The drone's moulded HDPE tank has no threads of its own, so each of its two filling openings needs a neck for a bought screw cap.

Datum is the flat on top of the opening: 54 mm across, with a 41 mm hole through a 3 mm wall. The cap is M50 × 2. It is 13.5 mm deep inside, and its 2 mm gasket is squeezed by 0.35 mm on the neck's rim. A 30 mm filling nozzle has to go in easily. The joint to the tank must be permanent and tight against pesticides, and it must survive being levered on by the filling hose. We need 400 a year.

Glue hardly holds on polyethylene, so the neck is HDPE too and is spin-welded. A round part turned from bar suits both the welding and 400 a year.

A 40.8 mm pilot centres it in the hole and ends flush with the tank's inside. A 54 mm flange, 2 mm thick, covers the whole flat and gives the weld a broad ring against levering. The welding tool can drive the neck by its own thread.

The bore is 37 mm, 7 mm wider than the nozzle. Above the flange the outside is relieved to 47 mm, which leaves a 5 mm wall; then come 8 mm of M50 thread and a lead-in.

The height is 15 mm. With the gasket squeezed, the cap's skirt then ends 1.15 mm above the flange, so the cap tightens on its gasket and not on the weld. The rim is 5.5 mm wide for the gasket.

CAD program (build123d, mm):

```python
"""Filler neck."""

from build123d import *

TANK_WALL = 3
NECK_M = 50
NECK_H = 15
NECK_BORE = 37
NECK_HOLE = 41
NECK_THREAD = 8
NECK_FLANGE = 54


def turned(profile, mode=Mode.ADD, at=Plane.XY):
    """Revolves a profile of (diameter, z) about the plane's normal."""
    with BuildSketch(Plane(origin=at.origin, x_dir=at.x_dir, z_dir=-at.y_dir)) as half:
        Polygon(*[(d / 2, z) for d, z in profile], align=None)
    revolve(half.sketch, Axis(at.origin, at.z_dir), mode=mode)


NECK_OUTSIDE = [(NECK_HOLE - 0.2, -TANK_WALL), (NECK_HOLE - 0.2, 0), (NECK_FLANGE, 0), (NECK_FLANGE, 2), (NECK_M - 3, 2), (NECK_M - 3, NECK_H - NECK_THREAD - 1), (NECK_M, NECK_H - NECK_THREAD - 1), (NECK_M, NECK_H - 1), (NECK_M - 2, NECK_H)]

with BuildPart() as neck:
    turned([(NECK_BORE, -TANK_WALL), *NECK_OUTSIDE, (NECK_BORE, NECK_H)])

result = neck.part
```
